Between a gearmotor and a wheel of a small rover, a piece must pass 2.3 Nm at peak, in both directions, and carry the wheel. Distances run outward from the gearbox's face. The 6 mm shaft ends at 32 mm, and its last 14 mm have a flat that leaves 5.4 mm. Screw heads round the shaft reach 5 mm. The wheel has a socket for a 12 mm hexagon, 6 mm deep, with its floor at 51 mm, and an M4 screw comes through it 8 mm further in. The wheel's middle is at 50 mm, where up to 49 N acts across the shaft. It works wet and dirty and comes off for motor changes. Forty are needed a year.

The wheel's socket wants a 12 mm hexagon, and brass comes as 12 mm hexagon bar. Sawn and turned from both ends, the bar needs no milling for its drive flats. C360 cuts and taps cleanly and doesn't rust to the shaft.

The piece is 30 mm long, from 21 mm out to the socket's floor at 51 mm. A 6 mm bore takes 11 mm of shaft. From the wheel's end an M4 thread runs 11 mm deep, more than the screw's 8 mm.

Two M3 set screws, 5.5 mm from the motor's end, hold the shaft: one on its flat, for the torque, and one 120° round, to press it home. Both enter square to a flat of the hexagon, through 3 mm of brass, or six threads. Round the bore the peak torque makes only about 7 MPa, so the set screws are the limit and need a torque test.

The model, in CadQuery:

```python
"""Coupling. Its motor's end lies on z = 0, 21 mm out from the gearbox's face; z points toward the wheel."""

import math
import cadquery as cq

LEAD_IN = 0.4
SHAFT_D = 6
HEX_AF, COUPLING_L, COUPLING_BORE_L = 12, 30, 11  # 12 mm wheel hexagon
COUPLING_THREAD, COUPLING_THREAD_L, COUPLING_CORE = 4, 11, 3.3
COUPLING_CHAMFER = 0.9
SET_SCREW_D = 3
SET_SCREW_AT = 5.5
SET_SCREW_ANGLES = (90, 210)  # one on the shaft's flat, one on its round

corner = HEX_AF / math.sqrt(3)
land = corner - COUPLING_CHAMFER

hexagon = cq.Workplane("XY").polygon(6, 2 * corner).extrude(COUPLING_L)
coupling = (
    cq.Workplane("XZ")
    .polyline([
        (SHAFT_D / 2 + LEAD_IN, 0),
        (land, 0),
        (corner + 1, COUPLING_CHAMFER + 1),
        (corner + 1, COUPLING_L - COUPLING_CHAMFER - 1),
        (land, COUPLING_L),
        (COUPLING_THREAD / 2 + LEAD_IN, COUPLING_L),
        (COUPLING_THREAD / 2, COUPLING_L - LEAD_IN),
        (COUPLING_THREAD / 2, COUPLING_L - COUPLING_THREAD_L),
        (COUPLING_CORE / 2, COUPLING_L - COUPLING_THREAD_L),
        (COUPLING_CORE / 2, COUPLING_BORE_L),
        (SHAFT_D / 2, COUPLING_BORE_L),
        (SHAFT_D / 2, LEAD_IN),
    ])
    .close()
    .revolve(360, (0, 0), (0, 1))
    .intersect(hexagon)
)

set_screw = cq.Workplane("YZ", origin=(0, 0, SET_SCREW_AT)).circle(SET_SCREW_D / 2).extrude(HEX_AF)
for angle in SET_SCREW_ANGLES:
    coupling = coupling.cut(set_screw.rotate((0, 0, 0), (0, 0, 1), angle))

result = coupling
```
